Needed: 1,200 piston bodies a year for an air cylinder of 25 mm bore, working at up to 0.7 MPa. Datum: the front face, on the axis.

- Front neighbour: a flat hub, 13.8 mm across, clamped against the face.
- Rod: 6.96 mm seat, ending 0.5 mm before the piston's rear face, then M6. An O-ring 7 x 1.5 seals the piston on the seat.
- Rear neighbours: a clamped washer hub 10 mm across, and round it a rubber stop bearing between 15 and 22.5 mm diameter with up to 2.8 kN.
- Bought rings: double-acting seal 25 x 18 x 2.4 mm and split wear ring 25 x 22 x 2.8 mm.
- Length at most 12 mm, since it adds to the cylinder's length.
- The body must not touch the barrel.

Two ring grooves and the lands between them fill the length. The body is 10 mm long and 24.5 mm across, 0.25 mm clear of the barrel all round, so only the wear ring and the seal touch it.

The wear ring's groove is 3 mm wide and starts 1.1 mm from the front. The seal's groove is 2.7 mm wide on an 18 mm root. Behind it stays a 2 mm land, because the rubber stop bears there. About 65 % of the 2.8 kN falls outside the root, at a lever of some 1.15 mm, which bends the land with about 56 MPa. 6061 carries that.

The rod's O-ring lies in a recess 9.4 mm wide and 2 mm deep in the front face. A recess open at the face is easier to cut than a groove inside a 7 mm bore, and the neighbour's hub closes it.

Bore, recess and both grooves are turned in one chucking, so the rings run true to the rod.

The part in build123d (millimetres):

```python
"""Piston."""

from build123d import *

BORE = 25
EDGE = 0.3  # broken edges and the mouths of holes
RING_GLAND = 1.2
SEAT_D = 7
PISTON_D, PISTON_L = 24.5, 10
FRONT_LAND, REAR_LAND = 1.1, 2  # the rear land carries the bumper
WEAR_GROOVE_D, WEAR_GROOVE_W = 22, 3
SEAL_GROOVE_D, SEAL_GROOVE_W = 18, 2.7
PISTON_RING_DEPTH = 2  # O-ring 7 x 1.5
WEAR_GROOVE_X = FRONT_LAND
SEAL_GROOVE_X = PISTON_L - REAR_LAND - SEAL_GROOVE_W


def outline(points, plane=Plane.XY):
    """A closed half section through points (along the axis, radius), or (radius, along the axis) on Plane.XZ."""
    with BuildSketch(plane) as section:
        with BuildLine():
            Polyline(*points, close=True)
        make_face()
    return section.sketch


def hole_form(*steps):
    """A hole that goes down from the origin, through steps (diameter, depth)."""
    points = [(0, 0), *[(d / 2, -depth) for d, depth in steps]]
    with BuildPart() as form:
        revolve(outline(points + [(0, points[-1][1])] * (points[-1][0] > 0), Plane.XZ), Axis.Z)
    return form.part


def chamfered(d, depth, chamfer_size=EDGE):
    """The steps of a plain hole with a chamfered mouth."""
    return (d + 2 * chamfer_size, 0), (d, chamfer_size), (d, depth)


def facing_front(x):
    return Plane((x, 0, 0), x_dir=(0, -1, 0), z_dir=(-1, 0, 0))


def facing_rear(x):
    return Plane.YZ.offset(x)


gland = SEAT_D + 2 * RING_GLAND
bore = hole_form(*chamfered(gland, PISTON_RING_DEPTH), (SEAT_D, PISTON_RING_DEPTH), (SEAT_D, PISTON_L))
with BuildPart() as piston:
    with BuildSketch(Plane.YZ):
        Circle(PISTON_D / 2)
    extrude(amount=PISTON_L)
    chamfer(piston.edges().filter_by(GeomType.CIRCLE), EDGE)
    for x, width, root in ((WEAR_GROOVE_X, WEAR_GROOVE_W, WEAR_GROOVE_D), (SEAL_GROOVE_X, SEAL_GROOVE_W, SEAL_GROOVE_D)):
        with BuildSketch(facing_rear(x)):
            Circle(BORE / 2)
            Circle(root / 2, mode=Mode.SUBTRACT)
        extrude(amount=width, mode=Mode.SUBTRACT)
    with Locations(facing_front(0)):
        add(bore, mode=Mode.SUBTRACT)

result = piston.part
```
